- Holds a sensor over the seat of a robot's U-shaped hand, to see whether a box is there. z = 0 is the hand's underside; the hand points to -y.
- Stands on the hand's root, at z 28. M4 screws come from below at x ±14, y 4 and 32. The cable comes up through a 10 mm hole at x 0, y 34.
- Sensor: 12 x 26 x 6 mm, range 20 to 100 mm, lens at x 0, y -186, 5 mm from the sensor's front end and standing 2 mm out of its underside. It lies on a round face piece that fits from below: a 58 mm disc, 3 mm thick, with a 44 mm spigot 6 mm high and M3 threads at x ±15.
- The box's flange has its top at z 12. Keep 30 mm above it free.
- Sensor and cable must be covered but reachable.
- Expect a 20 N knock. 40 a year.

It has to reach 181 mm past its foot and keep the sensor still. I mill it from one piece of 6061-T6: a foot 24 mm high, an arm 46 mm wide and 11 mm thick, and a round head of 62 mm.

A channel 16 mm wide and 8.5 mm deep runs along the top for sensor and cable, and a thin lid on four M3 screws closes it. The arm still has a second moment of area of 4,000 mm⁴. A knock of 20 N at the head bends it by 0.14 mm, at about 5 MPa.

The head's underside is at z 49. With the face piece's 3 mm disc, 34 mm stay free above the flange. A recess 6 mm deep takes the spigot and just breaks into the channel, so the sensor lies straight on the face piece. Its lens is then 41 mm above the flange, well inside its range.

The part in OpenSCAD (millimetres):

```openscad
// Stalk.

$fn = 96;
eps = 0.01;

PITCH = [[2, 0.4], [3, 0.5], [4, 0.7], [5, 0.8], [6, 1.0], [8, 1.25]];
CLEAR = [[2, 2.4], [3, 3.4], [4, 4.5], [5, 5.5], [6, 6.6], [8, 9]];  // ISO 273, medium
SUNK_HEAD = 2.24;  // ISO 10642: head diameter over thread diameter
ROOT_T = 28;
FINGER_Y = -186;
STALK_W = 46;
STALK_Z = [52, 63];
STALK_FOOT = [-5, 45];
HEAD_D = 62;
HEAD_Z = 49;
STALK_R = 8;
CABLE_WAY_DEEP = 8.5;
STALK_SCREWS = grid([-14, 14], [4, 32]);
STALK_PORT = [0, 34];
STALK_LID_SCREWS = grid([-14, 14], [-140, 18]);
FACE_SPIGOT_D = 44;
FACE_SPIGOT_H = 6;
FACE_SCREW_X = 15;
FACE_SCREWS = grid(both(FACE_SCREW_X), [FINGER_Y]);

head = [0, FINGER_Y];

function grid(us, vs) = [for (u = us, v = vs) [u, v]];
function both(size, middle = 0) = [middle - size, middle + size];

// Places on an upward face.
module on_top(z, spots) {
    for (s = spots) translate([s[0], s[1], z]) children();
}

// Places on a downward face, z pointing out of it.
module on_bottom(z, spots) {
    for (s = spots) translate([s[0], s[1], z]) mirror([0, 0, 1]) children();
}

// A rounded rectangle between limits.
module patch(us, vs, r) {
    hull()
        for (p = grid([us[0] + r, us[1] - r], [vs[0] + r, vs[1] - r]))
            translate(p) circle(r);
}

module bore(d, depth, lead = 0) {
    translate([0, 0, -depth]) cylinder(d = d, h = depth + eps);
    if (lead > 0)
        translate([0, 0, -lead])
            cylinder(r1 = d / 2, r2 = d / 2 + lead + eps, h = lead + eps);
}

// A blind thread, drilled three pitches deeper.
module tapped(size, depth) {
    pitch = lookup(size, PITCH);
    bore(size, depth);
    bore(size - pitch, depth + 3 * pitch);
}

module countersunk(size, depth) {
    clear = lookup(size, CLEAR);
    bore(clear, depth, (SUNK_HEAD * size - clear) / 2);
}

// The fillets between the round head and the sides of the arm.
module neck() {
    x = STALK_W / 2 + STALK_R;
    y = sqrt(pow(HEAD_D / 2 + STALK_R, 2) - x * x);
    translate(head) difference() {
        polygon([[0, 0], [x, y], [-x, y]]);
        for (side = [-1, 1]) translate([side * x, y]) circle(STALK_R);
    }
}

module stalk_outline() {
    translate(head) circle(d = HEAD_D);
    patch(both(STALK_W / 2), [FINGER_Y, STALK_FOOT[1]], STALK_R);
    neck();
}

module stalk() {
    difference() {
        union() {
            translate([0, 0, STALK_Z[0]])
                linear_extrude(STALK_Z[1] - STALK_Z[0]) stalk_outline();
            on_top(HEAD_Z, [head]) cylinder(d = HEAD_D, h = STALK_Z[1] - HEAD_Z);
            translate([0, 0, ROOT_T])
                linear_extrude(STALK_Z[1] - ROOT_T)
                    patch(both(STALK_W / 2), STALK_FOOT, STALK_R);
        }
        on_bottom(HEAD_Z, [head]) bore(FACE_SPIGOT_D + 0.2, FACE_SPIGOT_H);
        // room for the carrier sensor and its cable
        translate([0, 0, STALK_Z[1] - CABLE_WAY_DEEP])
            linear_extrude(CABLE_WAY_DEEP + eps)
                patch(both(8), [FINGER_Y - 12, STALK_PORT[1] + 6], 7.5);
        on_top(STALK_Z[1], [STALK_PORT]) bore(10, STALK_Z[1] - ROOT_T + eps);
        on_top(STALK_Z[1], FACE_SCREWS) countersunk(3, STALK_Z[1] - HEAD_Z);
        on_bottom(ROOT_T, STALK_SCREWS) tapped(4, 10);
        on_top(STALK_Z[1], STALK_LID_SCREWS) tapped(3, 6);
    }
}

stalk();
```
